A child opens this door under a toy quadcopter to change its battery, a 17 g lithium cell of 25 x 43 x 9 mm that rests on the door and warms in flight. Measured from the hinge axis, the cell's underside is 1.1 mm up, and it lies from 10 to 53 mm away. The bay is 26.4 mm wide between side walls 0.9 mm thick, which have slots 2.4 mm wide at the hinge, open below; covers under them close the slots and reach 15 mm from the middle. At the far end a spring catch stands 55.2 mm away, with a square barb that reaches 1 mm towards the hinge, 0.15 mm below the axis. The door must swing through 180°; 100,000 a year.

The door is a flat plate with a round bar along one edge, moulded in one piece. PP survives being bent and dropped by children. The plate is 25.8 mm wide, which leaves 0.3 mm at each side wall, and 1.2 mm thick, so it fits between the cell and the barb.

It ends 55.0 mm from the hinge. That is 0.2 mm short of the catch's face and leaves 0.8 mm of its edge on the barb.

The hinge bar is 2.2 mm across, with 0.1 mm play all round in the slots. Its ends stick out as pins to 14.9 mm from the middle, through the side walls, and lie above the covers. No separate pin or spring is needed. Five slots, 16 x 1.6 mm, bare about 12% of the cell's underside to the air outside. The cell lies over all of them, so they cool it only there and let no warm air out of the bay. The mould parts through the pins' middle, so it needs no slide.

The model, in CadQuery:

```python
"""Battery door, closed, with z up. The hinge axis is at y = HINGE_Y, z = HINGE_Z, not at the origin; the catch lies towards -y."""

import cadquery as cq

WALL = 0.9
BAY_HALF = 13.2
BAY_TAIL = -30
DOOR_Z = -16.4
DOOR_T = 1.2
DOOR_VENTS, DOOR_VENT, DOOR_VENT_PITCH, DOOR_VENT_Y = 5, (16, 1.6), 4, -16
HINGE_Y = 24
HINGE_Z = -17.5
HINGE_PIN_D = 2.2
CATCH_Y = BAY_TAIL - 1.2
CATCH_GAP = 0.2


def make_battery_door():
    length = HINGE_Y - CATCH_Y - CATCH_GAP
    plate = (
        cq.Workplane("XY", origin=(0, HINGE_Y - length / 2, DOOR_Z))
        .rect(2 * (BAY_HALF - 0.3), length)
        .extrude(-DOOR_T)
        .edges("|Z and <Y")
        .fillet(0.8)
    )
    vents = (
        cq.Workplane("XY", origin=(0, DOOR_VENT_Y, DOOR_Z))
        .rarray(DOOR_VENT_PITCH, 1, DOOR_VENTS, 1)
        .slot2D(*DOOR_VENT, angle=90)
        .extrude(-DOOR_T)
    )
    pin = (
        cq.Workplane("YZ", origin=(0, HINGE_Y, HINGE_Z))
        .circle(HINGE_PIN_D / 2)
        .extrude(BAY_HALF + WALL + 0.8, both=True)
    )
    return plate.cut(vents).union(pin)


result = make_battery_door()
```
